A neodymium ring magnet in a PVC rotor would soon corrode in sea water, so it needs a cover over its bore and its front end. The magnet is 30 mm inside, 34 mm outside and 14 mm long. Measured rearward from its front face, the rotor's rim ends flush at 0, 34.1 mm inside and 37.5 mm outside. Behind the magnet the rotor has a 30 mm bore from 14 to 21.8 mm, with 2 mm pump holes through its wall centred at 19.8 mm, which must stay open. A fixed cup of 26 mm diameter stands inside, and silt must pass between the two while the rotor turns at 4,500 rpm. The magnet's pull across that gap falls quickly with distance. Make 1,200 a year.

The cover has to seal for good against a PVC rotor, so I turn it from PVC too. Solvent cement then joins the two into one material, with no O-ring to age.

It is a thin sleeve with a flange. The bore of 28.2 mm leaves 1.1 mm round the fixed cup for silt to pass. The sleeve is 29.9 mm outside, so its wall is only 0.85 mm. A thicker one would either close the silt gap or push the magnet farther away.

At the front, a flange 1 mm thick and 37.5 mm across covers the magnet's end and is cemented to the rotor's rim. At the rear, the sleeve runs 3.5 mm past the magnet into the rotor's bore, where the second joint lies. It stops 1.3 mm before the pump holes. A small chamfer at the tip lets it enter without scraping the cement off.

CAD program (CadQuery, mm):

```python
"""Magnet can. It covers the magnet's bore and front. Solvent-cemented to the rotor at flange and tip, it shuts the magnet in, bedded in epoxy.

z runs rearward. The magnet's front face, from which the brief measures, lies at z = 10.5, and the can's own front at z = 9.5."""

import cadquery as cq

MAGNET_Z = 9.5
OUTER_ROTOR_D = 37.5
CAN_BORE, CAN_SEAT_D, CAN_FLANGE, CAN_END = 28.2, 30, 1, 28
OUTER_MAGNET_Z = MAGNET_Z + CAN_FLANGE

d = CAN_SEAT_D - 0.1
can = (
    cq.Workplane("XZ")
    .polyline([
        (CAN_BORE / 2, MAGNET_Z + 0.4),
        (CAN_BORE / 2 + 0.4, MAGNET_Z),
        (OUTER_ROTOR_D / 2, MAGNET_Z),
        (OUTER_ROTOR_D / 2, OUTER_MAGNET_Z),
        (d / 2, OUTER_MAGNET_Z),
        (d / 2, CAN_END - 0.3),
        (d / 2 - 0.3, CAN_END),
        (CAN_BORE / 2, CAN_END),
    ])
    .close()
    .revolve(360, (0, 0), (0, 1))
)

result = can
```
